This part joins a stepper to the lead screw that drives a pipette's pistons. Heights run up from the plane where it must stop the rising nut, which is 5 mm across at its end.

- Screw: plain end 2.96 mm across, up to 6.5 mm, with a flat 1.0 mm from the axis starting at 1 mm.
- Motor shaft: 1.98 mm across, from 8.5 mm upward, with a flat 0.7 mm from the axis up to 14.5 mm.
- Motor nose: at 17 mm.

Both flats face the handle's open side. The motor end is joined on the bench, then both are lowered into the handle: the motor, 20 mm across, stays above an opening 16 mm wide, and the coupling goes down through it. The screw end must come loose in the handle with the motor left in place.

Torque is 3.3 N mm in both directions, and no rotation may be lost. At 0.315 N mm per newton of thrust, the stop sees about 10 N. Quantity: 3,000 a year.

Any rotation lost here becomes a dosing error at each reversal, so the coupling is a rigid sleeve with set screws on the shafts' flats. The torque asks little of them: 3.3 N mm at 0.7 mm is 4.7 N.

It is turned from free-cutting brass. The 3 mm and 2 mm bores are cut in one chucking, so they share an axis. They meet 7 mm up, between the two shaft ends. At 14 mm long the sleeve grips 5.5 mm of motor shaft and stays 3 mm clear of the motor's nose.

Two M2.5 holes, 3.5 and 11 mm up, lie on the same side because both flats face the open side. The lower one can be reached to free the screw. The outside is 9 mm: a 3 mm long set screw standing on the 1.0 mm flat ends 4.0 mm from the axis, 0.5 mm below the surface, so nothing sticks out as it turns.

The lower face is the nut's stop. Its lead-in is only 3.5 mm across, which leaves the 5 mm nut a ring to land on.

The part in build123d (millimetres):

```python
"""Coupling."""

from build123d import *

SCREW_D = 3
COUPLING_D, COUPLING_LENGTH, COUPLING_BORE, SET_SCREW_AT, SHAFT_D = 9, 14, 7, (3.5, 11), 2
FOOT = Plane.XY


def level(y, plane=FOOT, x=0):
    """A plane square to the y axis of another."""
    return Plane(plane.from_local_coords((x, y, 0)), x_dir=plane.x_dir, z_dir=plane.y_dir)


def post(x, y, d, z0, z1, taper=0, plane=FOOT):
    with BuildPart() as body:
        with BuildSketch(plane.offset(z0)), Locations((x, y)):
            Circle(d / 2)
        extrude(amount=abs(z1 - z0), dir=plane.z_dir * (z1 - z0), taper=taper)
    return body.part


def turned(*profile):
    """A round piece from its half section (diameter, z)."""
    with BuildPart() as body:
        with BuildSketch(Plane.XZ):
            Polygon(*[(d / 2, z) for d, z in profile], align=None)
        revolve(axis=Axis.Z)
    return body.part


with BuildPart() as coupling:
    add(turned((SCREW_D + 0.5, 0), (COUPLING_D - 0.6, 0), (COUPLING_D, 0.3), (COUPLING_D, COUPLING_LENGTH - 0.3), (COUPLING_D - 0.6, COUPLING_LENGTH), (SHAFT_D, COUPLING_LENGTH),
               (SHAFT_D, COUPLING_BORE), (SCREW_D, COUPLING_BORE), (SCREW_D, 0.25)))
    add([post(0, -z, 2.5, 0, COUPLING_D, plane=level(0)) for z in SET_SCREW_AT], mode=Mode.SUBTRACT)

result = coupling.part
```
